Lug that carries one end of a lantern's folding handle on the side of its cap. Heights are from the cap's top face, distances from the lantern's upright axis. The cap's skirt has a flat outer face 38.5 mm out, between 1.8 and 7 mm below the top. The pivot is a 3 mm rivet on a level axis 5.5 mm above the top, and its tail is rolled over on the lug's inner side. The handle's eye turns against the lug's outer side, 40 mm out. It presses inward with 26 N at rest, and with about 33 N when it lifts with its full 30 N, its middle 1 mm beyond that face. Coats are 60 to 80 microns thick. The yearly number is 100,000.

The space between skirt and eye is 1.5 mm, so that is the thickness, and it has to take the bending. The eye's pressure acts 7.3 mm above the flat of the skirt: 33 x 7.3 = 241 N mm. The lift acts 1.75 mm off the lug's middle and adds 52 N mm. On a width of 10 mm that makes about 78 MPa, and DC01 yields at 140 MPa or more.

The lug runs down to the skirt's lower edge, 12.5 mm below the pivot, to use all 5.2 mm of flat lap. So short a lap suits projection welding. A plain lug would spread the current over the whole 52 mm² of the lap; two pips on its inner side gather it on 5 mm². They are 0.4 mm high and 1.8 mm across the top, 9.7 mm below the pivot and 2.5 mm to either side of the middle. The blanking tool presses them out of the strip, and they collapse in the weld. The top is a full 5 mm radius about the pivot, and the lower corners are rounded by 0.8 mm.

The hole is 3.2 mm, which leaves 3.04 mm for the 3 mm rivet under the thickest coat. The lug is blanked from strip, tumbled, welded and then powder coated.

The model, in OpenSCAD:

```openscad
/*
Ear, the lug. The origin is on the pivot's axis, at the side that lies on the skirt; x points down and z outward.
*/

$fn = 96;

CAP_SKIRT = 7;
STRIP = 1.5; // thickness
EAR_WIDTH = 10;
PIVOT_RISE = 5.5; // top of the cap to the rivets
EAR_HOLE = 3.2; // takes a 3 mm rivet when coated
EAR_CORNER = 0.8;
EAR_LENGTH = PIVOT_RISE + CAP_SKIRT; // rivet to the lower end
PIP_TOP = 1.8; // pips for the projection welds; they collapse in the weld
PIP_HEIGHT = 0.4;
PIP_EDGE = 2.8; // from the lower end
EAR_PIPS = [for (way = [-1, 1]) [EAR_LENGTH - PIP_EDGE, way * EAR_WIDTH / 4]];

EPS = 0.01; // overlap of pips and cutters with the faces they meet

module outline() {
    difference() {
        hull() {
            circle(d = EAR_WIDTH);
            for (way = [-1, 1])
                translate([EAR_LENGTH - EAR_CORNER, way * (EAR_WIDTH / 2 - EAR_CORNER)])
                    circle(r = EAR_CORNER);
        }
        circle(d = EAR_HOLE);
    }
}

module pips() {
    for (p = EAR_PIPS)
        translate([p.x, p.y, -PIP_HEIGHT])
            cylinder(h = PIP_HEIGHT + EPS, r1 = PIP_TOP / 2, r2 = PIP_TOP / 2 + PIP_HEIGHT + EPS);
}

// Each pip has walls at 45 degrees and leaves a dent of its own shape in the outer side
module ear() {
    difference() {
        union() {
            linear_extrude(STRIP) outline();
            pips();
        }
        translate([0, 0, STRIP]) pips();
    }
}

ear();
```
